This upright plate closes the rear of a tractor backhoe's frame and bolts it to the tractor. Sizes in mm, from the centre line and a level datum.

- Tractor: six M16 bolts at ±212, heights 100, 180 and 260.
- Stabilizer pivots: bosses of 44.45 diameter at ±380, height 52. Their cylinders' bosses, same diameter: ±345, height 189.
- Each cylinder pushes with 31 kN, shared with a second plate 92 ahead.
- A 12.7 thick shelf, 224 wide, passes out to the rear with its top at 328. The deck lies at 328 too. The bottom shelf's underside is at 51.
- Two swing cylinders are fitted from behind and stay through the plate, sweeping out to ±133. While going in they span heights 99 to 245. A clamp bar 340 long follows, and its bolts pass at up to 279.
- Outdoor use; 400 a year.

Everything here is a hole or an edge in one plane, so I laser-cut it from 9.53 mm S355 and weld it into the frame.

The clamp bar sets the window. At 348 mm wide it leaves 4 mm at each end of the bar, and its height from 83 to 286 clears the cylinders and the lifted bolts. The corners have 20 mm radii. Between the window and the 17 mm bolt holes 29.5 mm of plate remains.

The lower ears are rounded at 39 mm about the stabilizer pivots. The boss holes are 44.75 mm, an easy fit for welding. The thinnest strip is outside the upper boss, about 12.7 mm. Half of 31 kN over two such strips is 15,700 / (2 x 12.7 x 9.53) = 65 MPa.

A notch in the top edge, 225 by 12.7 mm, lets the shelf pass through flush with the deck's seat. If it were exactly as wide as the shelf, a shelf cut a few tenths wide, or a notch cut as much narrow, would not go together. So the notch has 0.5 mm of room on each side; the weld fills that.

CAD program (CadQuery, mm):

```python
"""Rear plate."""

from math import asin, atan2, cos, dist, pi, sin
import cadquery as cq

T10 = 9.53
T13 = 12.7
BOSS_D = 44.45
SEAT_D = BOSS_D + 0.3
KEEL_Z, DECK_Z, NOSE_W = 51, 328, 112
NOTCH_W = NOSE_W + 0.5  # half the notch, with room for the shelf
MOUNT_Y = 212
MOUNT_ZS = (100, 180, 260)
MOUNT_D = 17
LEG_PIVOT, LEG_RAM_BASE = (380, 52), (345, 189)


def heading(a, b):
    return atan2(b[1] - a[1], b[0] - a[0])


def pin_corner(before, pin, after, r):
    """The sharp corner where the tangents from two points to the outside of a pin's round meet."""
    way_in = heading(before, pin) - asin(r / dist(before, pin))
    way_out = heading(pin, after) + asin(r / dist(pin, after))
    reach = r / cos((way_out - way_in) / 2)
    angle = (way_in + way_out - pi) / 2
    return pin[0] + reach * cos(angle), pin[1] + reach * sin(angle)


# One half of the outline, anticlockwise: (x, y, corner radius)
CROSS_PLATE = [
    (0, KEEL_Z, 0),
    (230, KEEL_Z, 50),
    (*pin_corner((230, KEEL_Z), LEG_PIVOT, (386, 138), 39), 39),
    (386, 138, 150),
    (381, 198, 50),
    (337, 266, 200),
    (320, DECK_Z, 0),
    (NOTCH_W, DECK_Z, 0),
    (NOTCH_W, DECK_Z - T13, 0),
    (0, DECK_Z - T13, 0),
]

half = cq.Workplane("XY").polyline([(x, y) for x, y, _ in CROSS_PLATE]).close().extrude(T10)
for x, y, r in CROSS_PLATE:
    if r:
        half = half.edges("|Z").edges(cq.selectors.NearestToPointSelector((x, y, T10 / 2))).fillet(r)

half = (
    half.faces(">Z").workplane(origin=(0, 0, 0))
    .pushPoints([LEG_PIVOT, LEG_RAM_BASE]).hole(SEAT_D)
    .faces(">Z").workplane(origin=(0, 0, 0))
    .pushPoints([(MOUNT_Y, z) for z in MOUNT_ZS]).hole(MOUNT_D)
)

# window for the swing cylinders
window = (
    cq.Workplane("XY")
    .center(0, (83 + 286) / 2)
    .rect(2 * 174, 286 - 83)
    .extrude(T10)
    .edges("|Z").fillet(20)
)

result = half.mirror("YZ", union=True).cut(window)
```
